The base frame of an inspection cell has two horizontal front rails, one above the other, and this upright ties them together below and behind each door post and helps to hold up the table; nothing stands under it. Measured from the underside of the lower rail, the table's underside is at 610 mm. The rails' rear faces lie in one plane, and their 8 mm slots run at 20, 60, 550 and 590 mm. Allow 500 N straight down, about a quarter of the loaded table. The hall is dry, and 20 are needed a year.

The post joins slotted rails, so I cut it from the same kind of stock: 40 x 40 slotted 6063 profile, sawn to 610 mm so that it reaches from the bottom of the lower rail to the table. Two M8 screws pass through it into slot nuts, at 60 and 550 mm. Their holes are counterbored 15.5 deep from the back, so the heads sink in and 24.5 mm of profile stays under them. Nothing screws into the ends, so the cores stay untapped.

Strength is no issue. About 580 mm² is left at a screw hole, and 500 N on that is under 1 MPa. The two screws clamp the load into the rails, 250 N at each. Sawing and two drilled holes are the whole job, and the profile comes anodised.

CAD program (build123d, mm):

```python
"""Inner post, standing on z = 0. Its back faces +x here, so the rails lie on its -x side."""

from build123d import *

RIGHT = (1, 0, 0)
LEFT = (-1, 0, 0)
FRONT = (0, -1, 0)
UP = (0, 0, 1)
DOWN = (0, 0, -1)
CUT = Mode.SUBTRACT
STANDING = (Align.CENTER, Align.CENTER, Align.MIN)
CLEARANCE = {3: 3.4, 4: 4.5, 5: 5.5, 6: 6.6, 8: 9}
COUNTERBORE = {4: (8, 4.5), 5: (10, 5.5), 6: (11, 7), 8: (14, 9)}  # diameter, depth
P, SLOT, LIP, _, SLOT_DEPTH, CORE, PROFILE_R = SERIES_40 = 40, 8.2, 4.5, 20, 12.2, 6.8, 3
RACK_P, _, RACK_LIP, *_ = SERIES_30 = 30, 6.2, 2.5, 14, 9, 5, 3
WEB = 1.8  # a slot's slanted wall stands this far from the diagonal, measured along x or y
KEY_HOLE = 7  # for a hex key; this post has no such holes
CORE_THREAD, BOLT_GRIP, RACK_GRIP = 24, 24.5, 19.5
FLOOR_GAP = 100
TABLE_TOP = 730
TABLE_T = 20
BASE_TOP = TABLE_TOP - TABLE_T
LEG = BASE_TOP - FLOOR_GAP


def aim(point, way, x_way=None):
    """A place whose z axis points along way."""
    return Plane(point, x_dir=x_way or (UP if way[2] == 0 else RIGHT), z_dir=way).location


def boss(d, length, way, *starts, mode=Mode.ADD):
    with Locations(*[aim(start, way) for start in starts]):
        Cylinder(d / 2, length, align=STANDING, mode=mode)


def holes(d, depth, way, mouths):
    if mouths:
        boss(d, depth, way, *mouths, mode=CUT)


def sunk_holes(m, depth, way, mouths, sunk=None):
    """Counterbored clearance holes for cap screws."""
    holes(CLEARANCE[m], depth, way, mouths)
    holes(COUNTERBORE[m][0], sunk or COUNTERBORE[m][1], way, mouths)


def cores(cells):
    return (-P / 2, P / 2) if cells == 2 else (0,)


def profile_section(cells, series):
    width, slot, lip, chamber, depth, core, radius = series
    face, floor = width / 2, width / 2 - depth
    half = [(floor - WEB, floor), (chamber / 2, chamber / 2 + WEB), (chamber / 2, face - lip), (slot / 2, face - lip), (slot / 2, face)]
    with BuildSketch() as section:
        RectangleRounded(cells * width, width, radius)
        slots = [Location((x, 0), turn) for x in cores(cells) for turn in (0, 180)]
        with Locations(*slots, Location((cores(cells)[0], 0), 90), Location((cores(cells)[-1], 0), -90)):
            Polygon(*half, *[(-x, y) for x, y in reversed(half)], align=None, mode=CUT)
        with Locations(*[(x, 0) for x in cores(cells)]):
            Circle(core / 2, mode=CUT)
        void = face - chamber / 2 - 4.4
        with GridLocations(cells * width - void - 4.4, width - void - 4.4, 2, 2):
            Rectangle(void, void, mode=CUT)
        if cells == 2:
            side = [(7.8, -17.2), (7.8, -10.6), (12.2, -6), (12.2, 6), (7.8, 10.6), (7.8, 17.2)]
            Polygon(*side, *[(-x, -y) for x, y in side], align=None, mode=CUT)
    return section.sketch


length = LEG
cells = 1
tapped = ()
keys_x = ()
keys_y = ()
bolts_x = [1.5 * P, LEG - 1.5 * P]
series = SERIES_40

width, m, key, grip = (P, 8, KEY_HOLE, BOLT_GRIP) if series == SERIES_40 else (RACK_P, 6, 5.5, RACK_GRIP)
with BuildPart() as bar:
    extrude(profile_section(cells, series), length)
    for end in tapped:
        holes(m, CORE_THREAD, DOWN if end else UP, [(x, 0, end * length) for x in cores(cells)])
    holes(key, cells * width, LEFT, [(cells * width / 2, 0, z) for z in keys_x])
    holes(key, width, FRONT, [(x, width / 2, z) for x, z in keys_y])
    sunk_holes(m, width, LEFT, [(width / 2, 0, z) for z in bolts_x], width - grip)

result = bar.part
```
